The motor housing of an underwater gripper is closed at the rear by a removable plug, through which the cable enters.
- The housing is a tube, 40 mm outside. Its bore is 30 mm, opened to 35 over the last 20 mm and to 36 over the last 8.5 mm, with the mouth's edge chamfered to 36.6. Three stainless M3 x 8 countersunk screws enter radially 5.5 mm from its end, at 30°, 150° and 270°. Their countersinks in the tube are bare metal, so that they bond the plug to the zinc anode at the housing's front.
- An O-ring of 1.5 mm cord has to seal in the 35 mm bore.
- On the axis, from outside, comes a cable fitting: M10 x 1, thread 12 mm long, head 17 mm, with an O-ring 10 x 1.5 under the head.
- Inside, a round connector board, 22 mm across and 1.6 thick, is bedded over the cable's way in.
- Outside pressure is 15 bar, in seawater.
- Build rate: 30 a year.

Everything here is round about one axis, so the plug is turned from 6061 bar. That is also the tube's likely metal, which avoids a galvanic pair between the two, and it is hard anodised but for its threads. The M3 threads lie outside the seal and get wet against stainless screws; left bare, they join the plug to the housing's zinc anode, which guards them.

At 15 bar the sea pushes it inward with 1.5 x 35² x π / 4 = 1,440 N. A 6 mm flange, 40 mm across, takes that on the tube's end at about 7 MPa, and the three screws only keep the plug from coming out.

The spigot is 19 mm long. Its first 8 mm fill the wider mouth and carry the M3 threads, 7 mm deep. The O-ring groove follows 13 mm from the flange, beyond the screw holes, so water that comes in by them stops at the seal.

The port has a 13.8 mm seat for the fitting's O-ring and runs 17 mm to the floor of a 24 mm recess, longer than the 12 mm thread. The recess takes the 22 mm board with room for its bedding.

The part in CadQuery (millimetres):

```python
"""Gripper plug. Origin on the axis at its outer face, z into the housing; the tube's end is at z = 6."""

import math
import cadquery as cq

PITCH = {2: 0.4, 3: 0.5, 4: 0.7, 5: 0.8, 6: 1, 8: 1.25, 10: 1.5}
CORE = {2: 1.6, 3: 2.5, 4: 3.3, 5: 4.2, 6: 5, 8: 6.8, 10: 8.5}
RUN_OUT = 2  # pitches drilled past a blind thread
SEAL_DEEP = 1.15
SEAL_WIDE = 2
COATED_FIT = 0.14  # play of a spigot in its seat; 40 um of hard anodising on both take up 0.08 of it
LAND_L = 8
PORT_M = 10
PORT_SEAT = 13.8
PORT_MOUTH = (10.2, 2.5)
GRIP_TAP = 7
GRIP_D = 40
GRIP_SEAT = 35
GRIP_SCREW = 5.5
GRIP_SEAL = 13
GRIP_MOUTH = 36  # wider than the seat, so that the O-ring goes past the screw holes untouched
GRIP_PLUG = (6, 19)  # flange, spigot


def polar(radius, angle):
    return radius * math.cos(math.radians(angle)), radius * math.sin(math.radians(angle))


def radial(radius, angle, z):
    return cq.Plane(origin=(*polar(radius, angle), z), xDir=(0, 0, 1), normal=(*polar(1, angle), 0))


def bore(face, d, depth):
    return cq.Workplane(face).circle(d / 2).extrude(-depth)


def tapped(face, m, depth):
    """A blind thread with its run-out."""
    return bore(face, m, depth).union(bore(face, CORE[m], depth + RUN_OUT * PITCH[m]))


def turned(profile):
    """A round piece, from points (diameter, z)."""
    return cq.Workplane("XZ").polyline([(d / 2, z) for d, z in profile]).close().revolve(360, (0, 0, 0), (0, 1, 0))


def groove(d, z, deep=SEAL_DEEP, wide=SEAL_WIDE, fit=0):
    """The points of an O-ring's groove in a shaft for bore d, with z rising."""
    return [(d - fit, z - wide / 2), (d - 2 * deep, z - wide / 2), (d - 2 * deep, z + wide / 2), (d - fit, z + wide / 2)]


def port(face, depth):
    """An M10 x 1 port with its seat for an O-ring 10 x 1.5."""
    return bore(face, PORT_SEAT, SEAL_DEEP).union(bore(face, *PORT_MOUTH)).union(bore(face, PORT_M, depth))


GRIP_SCREWS = [30, 150, 270]
PLUG_THREADS = [radial((GRIP_MOUTH - COATED_FIT) / 2, a, GRIP_PLUG[0] + GRIP_SCREW) for a in GRIP_SCREWS]
GRIP_LAND = [(GRIP_MOUTH - COATED_FIT, 0), (GRIP_MOUTH - COATED_FIT, LAND_L), (GRIP_SEAT - COATED_FIT, LAND_L)]
PLUG_OUTLINE = [(GRIP_D - 2, 0), (GRIP_D, 1), (GRIP_D, GRIP_PLUG[0]), *[(d, GRIP_PLUG[0] + z) for d, z in GRIP_LAND], *groove(GRIP_SEAT, GRIP_PLUG[0] + GRIP_SEAL, fit=COATED_FIT),
                (GRIP_SEAT - COATED_FIT, sum(GRIP_PLUG) - 1.2), (GRIP_SEAT - 1, sum(GRIP_PLUG))]
PLUG_RECESS = (24, 17)  # diameter, floor
OUTER_FACE = cq.Plane(origin=(0, 0, 0), xDir=(1, 0, 0), normal=(0, 0, -1))

result = turned([(0, 0), *PLUG_OUTLINE, (PLUG_RECESS[0], sum(GRIP_PLUG)), PLUG_RECESS, (0, PLUG_RECESS[1])])
result = result.cut(port(OUTER_FACE, PLUG_RECESS[1]))
for thread in PLUG_THREADS:
    result = result.cut(tapped(thread, 3, GRIP_TAP))
```
